Needed: the upper bearing for a sailing drone's freely turning mast, at deck level.

Datum: mast axis, on the deck's top; heights in mm.

- Journal: anodised aluminium, 48 diameter, from -14 to +38. It has a groove of 43 diameter, 7 wide, centred at +9.
- Below: a deck hole of 54.5 down to -3.5, a load-bearing bore of 54.1 down to -23.5, and an aluminium socket of 54.2 from -25 to -37.
- The socket's flange has four M5 threads on a 66 circle, which hold the bearing down.
- Load: 5.2 kN sideways when a sea hits the rig; otherwise light, slow swinging through 80°.
- The mast must not slide out when the boat is upside down, yet must lift out for service.
- Keep below +30.
- Salt spray, no grease, -15 to 45 °C.
- 8 a year.

Acetal runs wet and ungreased on anodised aluminium, and doesn't corrode. The collar is turned, then its flats and bolt holes are milled.

A 54 mm spigot, 34 mm long, passes through the load-bearing bore and enters the socket by about 9 mm, so it lines up both. The bore is 48.3 mm, for 0.3 mm of play. Less the groove and the lead-ins, about 23 mm of journal bears: 5,200 / (23 × 48) = 4.7 MPa. The spigot's wall is only 2.85 mm, but it is backed by the bore round it.

The flange is 80 mm across and 18 high. That puts the mast's groove at half its height, where two opposite M5 threads take screws whose tips reach into the groove. Each thread starts on a milled flat, so the screw's head seats squarely. Taking out the two screws frees the mast.

The model, in OpenSCAD:

```openscad
// Mast collar. The wing's upper bearing.

$fn = 192;
eps = 0.01;

DECK_TOP = 714;
WING_FOOT = 752;
COLLAR_D = 80;
COLLAR_H = 18;
COLLAR_FLATS = 76;
COLLAR_SPIGOT_D = 54;
COLLAR_SPIGOT_L = 34;
COLLAR_PCD = 66;
JOURNAL_D = 48;
BEARING_PLAY = 0.3;
SLEEVE_L = 52;
GROOVE_Z = 23;
CLEAR_5 = 5.5;  // clearance hole
LOCK_D = 5;

function reversed(points) = [for (i = [len(points) - 1:-1:0]) points[i]];

// A body about z between two lines of [radius, z], both listed from the bottom up.
module revolved(outside, inside) {
    rotate_extrude()
        polygon(concat(outside, reversed(inside)));
}

// [radius, z] along a round face; a lead-in is positive on a shaft and negative in a bore.
function shank(diameter, low, high, lead_low = 0, lead_high = 0) =
    let (r = diameter / 2)
    concat(
        lead_low != 0 ? [[r - lead_low, low]] : [],
        [[r, low + abs(lead_low)], [r, high - abs(lead_high)]],
        lead_high != 0 ? [[r - lead_high, high]] : []
    );

COLLAR_OUTSIDE = concat(
    shank(COLLAR_SPIGOT_D, -COLLAR_SPIGOT_L, 0, 1),
    shank(COLLAR_D, 0, COLLAR_H, 0, 1.5)
);
COLLAR_INSIDE = shank(JOURNAL_D + BEARING_PLAY, -COLLAR_SPIGOT_L, COLLAR_H, -0.4, -1);
LOCK_Z = WING_FOOT - SLEEVE_L + GROOVE_Z - DECK_TOP;

module collar() {
    difference() {
        revolved(COLLAR_OUTSIDE, COLLAR_INSIDE);

        // flats, each with a lock hole
        for (angle = [135, 315])
            rotate([0, 0, angle]) {
                translate([COLLAR_FLATS / 2, -COLLAR_D / 2, -eps])
                    cube([COLLAR_D / 2, COLLAR_D, COLLAR_H + 2 * eps]);
                translate([0, 0, LOCK_Z])
                    rotate([0, 90, 0])
                        cylinder(d = LOCK_D, h = COLLAR_FLATS / 2 + eps);
            }

        // screw holes through the flange
        for (angle = [0:90:270])
            rotate([0, 0, angle])
                translate([COLLAR_PCD / 2, 0, -eps])
                    cylinder(d = CLEAR_5, h = COLLAR_H + 2 * eps);
    }
}

collar();
```
